- One of two end members of a loose wardrobe shelf. It carries the shelf boards' ends and rests on a support that the user can move.
- Measure from the shelf's centre line and top face. The boards' shoulders are 395 mm out. Their end tongues are 12 long and 7.8 thick, centred 10 below the top.
- The shelf ends 475 out.
- Front and back members are 400 apart. Their facing edges have grooves 8 wide and 15 deep, also centred 10 below the top.
- The support is a loose bar, 428 to 453 out, with its top 30 below the shelf's top. It sits in open pockets and must not creep inward by more than about 2 mm.
- The shelf carries 300 N, so 150 N comes through each end.
- Needed: 1,000 a year.

Between the boards' shoulders and the shelf's end there are 80 mm, and the support's top sets 30 mm of thickness. Pine is ample for 150 N. The boards' tongues end 21 mm short of the bar, so the piece bends across its grain, but even from the boards' shoulders the lever is only 33 mm. That makes 150 × 33 = 4,950 N·mm, or 0.08 MPa in a section 400 × 30, and pine bears about 2 MPa across the grain.

The inner edge has a groove 8 × 15, which leaves 3 mm beyond the boards' tongues. At both ends a tenon 7.8 thick and 14.8 long fills the long members' grooves, so the frame needs no separate mortises.

The loose bar could work its way out of its pockets. A rib 5 mm deep under the inner part of the piece stops that: it reaches 426 out, 2 mm short of the bar. It runs the full 400 mm between shoulders, so the moulder forms rib and groove together. The router then cuts the tenons.

The model, in FreeCAD:

```python
"""Shelf end: y = 0 lies 395 mm out from the shelf's centre line, and -y points outward."""

import FreeCAD as App
import Part
from FreeCAD import Vector

OPENING = 856
FIT = 0.2
INNER = OPENING / 2
TENON_T = 8
PANEL_W, BOARDS, BOARD_PITCH = 790, 4, 100
BOARD_T = 20
GROOVE_D = 15
PANEL_D = BOARDS * BOARD_PITCH
SHELF_T = 30
SHELF_W = 950
SHELF_PLAY = 2
KEEPER_H = 5


def frame_rail(length, width, thick):
    """Grooved member: upper face on z = 0, grooved edge on y = 0."""
    groove = Part.makeBox(
        length, 2 * GROOVE_D, TENON_T, Vector(-length / 2, -GROOVE_D, -(BOARD_T + TENON_T) / 2)
    )
    return Part.makeBox(length, width, thick, Vector(-length / 2, -width, -thick)).cut(groove)


def frame_end(width, thick):
    """Its tenons fill the grooves of the long rails."""
    tenon_l = PANEL_D + 2 * (GROOVE_D - FIT)
    tenon_t = TENON_T - FIT
    tenons = Part.makeBox(
        tenon_l, width - GROOVE_D, tenon_t, Vector(-tenon_l / 2, -width, -(BOARD_T + tenon_t) / 2)
    )
    return frame_rail(PANEL_D, width, thick).fuse(tenons)


# a rib keeps the loose bar in its pockets
rib_w = INNER - SHELF_PLAY - PANEL_W / 2
rib = Part.makeBox(PANEL_D, rib_w, KEEPER_H, Vector(-PANEL_D / 2, -rib_w, -SHELF_T - KEEPER_H))

result = frame_end((SHELF_W - PANEL_W) / 2, SHELF_T).fuse(rib).removeSplitter()
Part.show(result)
```
